A gearmotor sits directly on the axle that it drives, and would turn with it if nothing held it. A short upright link ties its arm to the vehicle's frame.

- The two pins stand one above the other, 60 mm apart.
- Each pin passes a rubber bush that is pressed into the link: 25 mm outside, 20 mm long, on a steel sleeve 26 mm long.
- The gearmotor's peak torque is 230 N m. The pins are 124 mm to the side of the axle.
- The load reverses whenever the vehicle brakes or changes direction.
- The axle moves slightly in every direction, and the link must let it.
- A frame plate stands 42 mm to one side of the pins' line.
- It works under the vehicle, in damp and cold. 350 a year.

The force is 230 N m / 0.124 m = 1.9 kN, push or pull. Beside an eye the link has (44 - 25) x 20 = 380 mm² of steel, so the stress is only 5 MPa.

The size therefore comes from the bushes. A thickness of 20 mm supports each over its full length, and the longer sleeves keep the link 3 mm off the parts beside it, so it can tilt without rubbing. The 44 mm width leaves a 9.5 mm wall round each eye, stiff enough for a press fit, and stays 20 mm from the frame plate.

A laser cuts the round-ended outline from S355 plate. Its cut edge is too rough and tapered to hold a bush, so both eyes are reamed to 25 mm. Zinc plating protects the link.

CAD program (build123d, mm):

```python
"""Torque link."""

from functools import cache
from build123d import *

TORQUE_LINK_L = 60
TORQUE_LINK_W = 44
TORQUE_LINK_T = 20
RUBBER_D = 25
SIDES = (-1, 1)
CUT = Mode.SUBTRACT


def holes(d, places, depth=50):
    """Holes that reach depth to either side of their places."""
    with Locations(*places):
        Cylinder(d / 2, 2 * depth, mode=CUT)


def slot(length, width, place, depth=50, mode=CUT):
    """A slot along the place's own x that reaches depth to either side."""
    reach, r = (length - width) / 2, width / 2
    rim = Wire([Edge.make_line((-reach, -r), (reach, -r)), Edge.make_three_point_arc((reach, -r), (reach + r, 0), (reach, r)),
                Edge.make_line((reach, r), (-reach, r)), Edge.make_three_point_arc((-reach, r), (-reach - r, 0), (-reach, -r))])
    add(place * Pos(0, 0, -depth) * Solid.extrude(Face(rim), (0, 0, 2 * depth)), mode=mode)


@cache
def make_torque_link():
    with BuildPart() as link:
        slot(TORQUE_LINK_L + TORQUE_LINK_W, TORQUE_LINK_W, Pos(0, 0, TORQUE_LINK_T / 2), TORQUE_LINK_T / 2, Mode.ADD)
        holes(RUBBER_D, [(s * TORQUE_LINK_L / 2, 0) for s in SIDES])
    return link.part


result = make_torque_link()
```
